- This cover closes the back of a servo motor's brake housing, carries the rear bearing and forms the base for the encoder.
- Datum: face on the brake housing, z = 0, positive to the rear.
- Brake housing: bore 102, outline 109 across with four lobes 71 wide; M5 tie screws pass on a 112 circle at 59° and every 90° on.
- Bearing: 40 x 12, from z = -12 to 0, free to slide; behind it a wave washer with a fitted height of 2.
- Shaft: 17 mm, passing through.
- Encoder: seat at z = 7; three M3 screws on a 58 circle at 30° and every 120° on.
- Encoder cover: bore 80 on the same face; four M4 screws on a 112 circle at 31° and every 90° on.
- Both cover joints take a 1.5 mm O-ring; IP65.
- Bearing load: 136 N across.
- Yearly need: 10,000.

Walls are thin and even and 10,000 are needed a year, so the cover is die-cast in A380. Only the seats, spigots and faces are turned.

The bearing's boss reaches forward to z = -13 and has a 4.5 mm wall, with six low ribs to the rim. Its 40 mm seat runs on to z = 2. That extra depth holds the wave washer at its working height, so the bearing can slide as the motor warms. The 26 mm hole behind it clears the shaft and leaves a ledge for the washer.

Spigots 5 mm long stand on both faces, for the 102 and the 80 mm bores, each with an O-ring groove. The encoder's seat is faced flat inside the rear one.

The outline follows the housing's lobes but stands 0.8 mm proud at its foot, so a small mismatch between casting and extrusion doesn't show as a step inward.

The model, in FreeCAD:

```python
"""Rear cover."""

import math
import FreeCAD as App
import Part
from FreeCAD import Vector

STOCK = 0.5
LEAD_IN = 0.5
FLANGE = 110
TIE_CIRCLE = 112
TIE_ANGLE = 59
TIE_HOLE = 5.5
WEB_Z, RIB_T = 2.5, 3  # inner face of the end covers' webs, and their ribs
HOUSING = 109
LOBE = 71
PLATE_T = 7
PLATE_PROUD, PLATE_DRAFT = 0.8, 2
BORE = 102
SPIGOT_L, SPIGOT_PLAY, SPIGOT_WALL = 5, 0.04, 3.5
GROOVE_AT = 1.1
GROOVE_W = 2
GROOVE_DEEP = 1.2
ENCODER_BORE = 80
EAR_ANGLE = 90 - TIE_ANGLE
REAR_BEARING = (17, 40, 12)
BOSS_WALL = 4.5
WAVE_H = 2
REAR_HOLE_D = 26
BRAKE_ANGLE = 30
ENCODER_CIRCLE = 58
ENCODER_SEAT = ENCODER_CIRCLE + 10
ORIGIN, AXIS = Vector(0, 0, 0), Vector(0, 0, 1)


def tan(degrees):
    return math.tan(math.radians(degrees))


def outline(points, z=0):
    """A closed wire at height z through points (x, y), or (x, y, corner radius)."""
    corners = [Vector(p[0], p[1], z) for p in points]
    count = len(points)
    runs = []
    for i, p in enumerate(points):
        corner = corners[i]
        if len(p) == 2:
            runs.append([corner])
            continue
        r = p[2]
        a = (corners[i - 1] - corner).normalize()
        b = (corners[(i + 1) % count] - corner).normalize()
        half = a.getAngle(b) / 2
        inward = (a + b).normalize()
        back = r / math.tan(half)
        runs.append([corner + a * back, corner + inward * (r / math.sin(half) - r), corner + b * back])
    edges = []
    for i, run in enumerate(runs):
        if len(run) == 3:
            edges.append(Part.Arc(*run).toShape())
        edges.append(Part.LineSegment(run[-1], runs[(i + 1) % count][0]).toShape())
    return Part.Wire(edges)


def half_section(points):
    """The face that is revolved about z, through points (r, z)."""
    return Part.Face(outline(points)).rotated(ORIGIN, Vector(1, 0, 0), 90)


def span(x0, y0, x1, y1):
    """The corners of a rectangle."""
    return [(x0, y0), (x1, y0), (x1, y1), (x0, y1)]


def band(bore, outside, z0, z1):
    """The half section of a plain ring."""
    return half_section(span(bore / 2, min(z0, z1), outside / 2, max(z0, z1)))


def cast_spigot(bore, z, way, floor, stock=STOCK):
    """Half section of a spigot as cast, on the face at z, pointing that way; its inside runs down to floor."""
    r, tip = bore / 2, z + way * (SPIGOT_L + stock)
    return [(r + stock + SPIGOT_L * tan(3), z + way * stock, stock + 0.3), (r + stock, tip), (r - SPIGOT_WALL, tip),
            (r - SPIGOT_WALL - abs(tip - floor) * tan(5), floor, stock + 0.5)]


def spigot_line(bore, z, way):
    """The turned line of that spigot, from its tip out along the face."""
    r, tip = (bore - SPIGOT_PLAY) / 2, z + way * SPIGOT_L
    return [(r - SPIGOT_WALL - 1, tip), (r - LEAD_IN, tip), (r, tip - way * LEAD_IN), (r, z), (FLANGE * 0.7, z)]


def groove_walls(z, way):
    return z + way * GROOVE_AT, z + way * (GROOVE_AT + GROOVE_W)


def spigot_cuts(bore, z, way):
    """What the lathe takes off a spigot and its face, and the O-ring's groove."""
    line, clear = spigot_line(bore, z, way), z + way * (SPIGOT_L + 2)
    return [half_section([*line, (line[-1][0], clear), (line[0][0], clear)]),
            band(bore - 2 * GROOVE_DEEP, bore + 1, *groove_walls(z, way))]


def seat_line(d, mouth, floor, inner_d, lead=LEAD_IN):
    """The turned line of a bore, from its lead-in, which is lead long, down to its shoulder."""
    way = math.copysign(1, floor - mouth)
    return [(d / 2 + LEAD_IN + LEAD_IN / lead, mouth - way), (d / 2, mouth + way * lead), (d / 2, floor), (inner_d / 2, floor)]


def seat_cut(d, mouth, floor, lead=LEAD_IN):
    line = seat_line(d, mouth, floor, 0, lead)
    return half_section([*line, (0, line[0][1])])


def rib(r0, r1, height):
    """A drafted rib along x on an end cover's web."""
    start = WEB_Z - math.copysign(1, height)
    w, inset = RIB_T / 2 + 0.5, (abs(height) + 1) * tan(4)
    return Part.makeLoft([outline(span(r0, -w, r1, w), start),
                          outline(span(r0 + inset, -w + inset, r1 - inset, w - inset), WEB_Z + height)], True, True)


def cross(z, inset=0):
    """The housing's outline without its grooves, for the plates that stand just proud of it."""
    side, lobe = HOUSING / 2 + PLATE_PROUD - inset, LOBE / 2 + PLATE_PROUD - inset
    diagonal = side * math.sqrt(2) - lobe  # where the 45 degree flats meet the lobes
    quarter = [(side, lobe, 1.5 - inset), (diagonal, lobe, 1.5 + inset),
               (lobe, diagonal, 1.5 + inset), (lobe, side, 1.5 - inset)]
    points = []
    for _ in range(4):
        points += quarter
        quarter = [(-y, x, r) for x, y, r in quarter]
    return outline(points, z)


def rear_cover_casting():
    back, mouth = PLATE_T + STOCK, -REAR_BEARING[2] - 1
    boss, seat = REAR_BEARING[1] / 2 + BOSS_WALL, REAR_BEARING[1] / 2 - 0.3
    plate = Part.makeLoft([cross(-STOCK), cross(back, (back + STOCK) * tan(PLATE_DRAFT))], True, True)
    plate = plate.cut(Part.makeCylinder(BORE / 2 + 2, 4 * PLATE_T, Vector(0, 0, -2 * PLATE_T)))
    body = half_section([
        (BORE / 2 + 3, -STOCK), *cast_spigot(BORE, 0, -1, WEB_Z), (boss + 0.8, WEB_Z, 1.5), (boss, mouth, 1), (seat, mouth),
        (seat - 0.65, WAVE_H - STOCK, 0.8), (REAR_HOLE_D / 2 + 0.45, WAVE_H - STOCK), (REAR_HOLE_D / 2, back),
        *cast_spigot(ENCODER_BORE, PLATE_T, 1, back)[::-1], (BORE / 2 + 3, back)]).revolve(ORIGIN, AXIS, 360)
    one_rib = rib(boss - 1, BORE / 2 - 2, -5)
    ribs = [one_rib.rotated(ORIGIN, AXIS, 60 * i) for i in range(6)]
    return plate.multiFuse([body, *ribs]).removeSplitter()


def holes(radius, circle, count, angle):
    """Drills right through the cover, evenly spaced on a circle from angle on."""
    drill = Part.makeCylinder(radius, 60, Vector(circle / 2, 0, -30))
    return [drill.rotated(ORIGIN, AXIS, angle + 360 / count * i) for i in range(count)]


part = rear_cover_casting()
for section in (*spigot_cuts(BORE, 0, -1), *spigot_cuts(ENCODER_BORE, PLATE_T, 1),
                seat_cut(REAR_BEARING[1], -REAR_BEARING[2] - 1, WAVE_H), band(0, ENCODER_SEAT, PLATE_T, PLATE_T + 1)):
    part = part.cut(section.revolve(ORIGIN, AXIS, 360))
for drill in (*holes(TIE_HOLE / 2, TIE_CIRCLE, 4, TIE_ANGLE),
              *holes(2, TIE_CIRCLE, 4, EAR_ANGLE),
              *holes(1.5, ENCODER_CIRCLE, 3, BRAKE_ANGLE)):
    part = part.cut(drill)

result = part
Part.show(result)
```
